At the front of a drone's under-frame, a small shelf for two gimbal dampers has to be held off the base plate. Heights count from the base plate's face and widths from the centreline: the base has two slots, 18 by 1.7 mm with a 3.2 mm screw hole in the middle, 18 mm to each side, and the shelf, 1.5 mm thick, has its mid-plane at 25.5 mm and two tabs 16.6 mm long, 11 mm to each side, with an M3 nut behind each. Screws are M3 × 8 with 7 mm washers. The dampers sit 7.5 mm behind this part and bring about 20 N in a landing; 1,000 a year.

The load stands 7.5 mm off the plate, 8.25 mm from the middle of its thickness, so it bends it by 20 × 8.25 = 165 N mm. I rout the plate from 1.5 mm phenolic laminate, 76 mm wide and 29.5 mm high.

Three windows of 16 × 11 mm leave 28 mm of width at their level. That gives 165 / (28 × 1.5² / 6) ≈ 16 MPa, well within the laminate, so the windows stay.

The lower edge has two tabs at ±18 mm with screw slots and nut pockets. Those slots end at 7.2 mm, and the windows start at 9.5 mm.

The shelf's two slots sit at 25.5 mm. The 4 mm of sheet above that line is what the washer's 3.5 mm radius needs. The top corners are cut off by 5 × 3 mm.

The part in CadQuery (millimetres):

```python
"""End plate."""

import cadquery as cq

T = 1.5  # every plate; the laminate comes within 0.15, the glass-epoxy within 0.075
SLOT_W = T + 0.2
RELIEF_R = 0.8  # least inside radius
TAB_SHORT = 1.4  # a tab is this much shorter than its round-ended slot, so that the thickest sheet clears at its corners
TAB_LEAD = 0.4
SCREWED_TAB = T - 0.15  # a tab under a screw's washer ends inside its slot, so that the washer clamps the slotted plate; the tab stops that plate from dishing further
LONG_SLOT = 18
M3_HOLE = 3.2
BRIDGE = 2  # from a plate's edge to the nut in its T-slot
POCKET_W, POCKET_L, T_SLOT_L = 5.6, 3.3, 7.2
DECK_H = 25.5
SPINE_SCREW_X = 18
END_SCREW_X = 11
END_W, END_H, END_CORNER = 76, 29.5, (5, 3)
END_WINDOW, END_WINDOW_H, END_WINDOW_PITCH = (16, 11, 3), 15, 22
SIDES = (-1, 1)


def both_sides(points):
    return [(side * x, y) for x, y in points for side in SIDES]


def rounded_rects(width, height, radius, places):
    return cq.Workplane("XY").pushPoints(places).rect(width, height).extrude(T).edges("|Z").fillet(radius)


def slots(plate, length, places):
    """Slots for another plate's tabs, with the hole for its T-slot screw in the middle."""
    return (
        plate.pushPoints(places).slot2D(length, SLOT_W).cutBlind(T)
        .pushPoints(places).circle(M3_HOLE / 2).cutBlind(T)
    )


def tabs(plate, slot_length, places, depth):
    """Tabs with a lead-in, relieved at the root so that the shoulder seats."""
    half = (slot_length - TAB_SHORT) / 2
    reliefs = [(x + side * (half + RELIEF_R), y) for x, y in places for side in SIDES]
    plate = plate.pushPoints(reliefs).circle(RELIEF_R).cutBlind(T)
    tab = (
        cq.Workplane("XY")
        .polyline([(half, 0), (-half, 0), (-half, TAB_LEAD - depth), (TAB_LEAD - half, -depth), (half - TAB_LEAD, -depth), (half, TAB_LEAD - depth)])
        .close()
        .extrude(T)
    )
    for x, y in places:
        plate = plate.union(tab.translate((x, y, 0)))
    return plate


def t_slots(plate, places):
    """Ways for an M3 screw, each with a pocket that keeps its nut from turning."""
    pockets = [(x, y + BRIDGE + POCKET_L / 2) for x, y in places]
    corners = [(x, y + BRIDGE + RELIEF_R) for x, y in places]
    return (
        plate.pushPoints(places).slot2D(2 * T_SLOT_L, M3_HOLE, 90).cutBlind(T)
        .cut(rounded_rects(POCKET_W, POCKET_L, RELIEF_R, pockets))
        .pushPoints(corners).slot2D(POCKET_W + 2 * RELIEF_R, 2 * RELIEF_R).cutBlind(T)
    )


x, (across, down) = END_W / 2, END_CORNER
feet = both_sides([(SPINE_SCREW_X, 0)])
plate = (
    cq.Workplane("XY")
    .polyline([(-x, 0), (x, 0), (x, END_H - down), (x - across, END_H), (across - x, END_H), (-x, END_H - down)])
    .close()
    .extrude(T)
)
plate = tabs(plate, LONG_SLOT, feet, SCREWED_TAB)
plate = t_slots(plate, feet)
plate = slots(plate, LONG_SLOT, both_sides([(END_SCREW_X, DECK_H)]))
plate = plate.cut(rounded_rects(*END_WINDOW, [(k * END_WINDOW_PITCH, END_WINDOW_H) for k in (-1, 0, 1)]))

result = plate
```
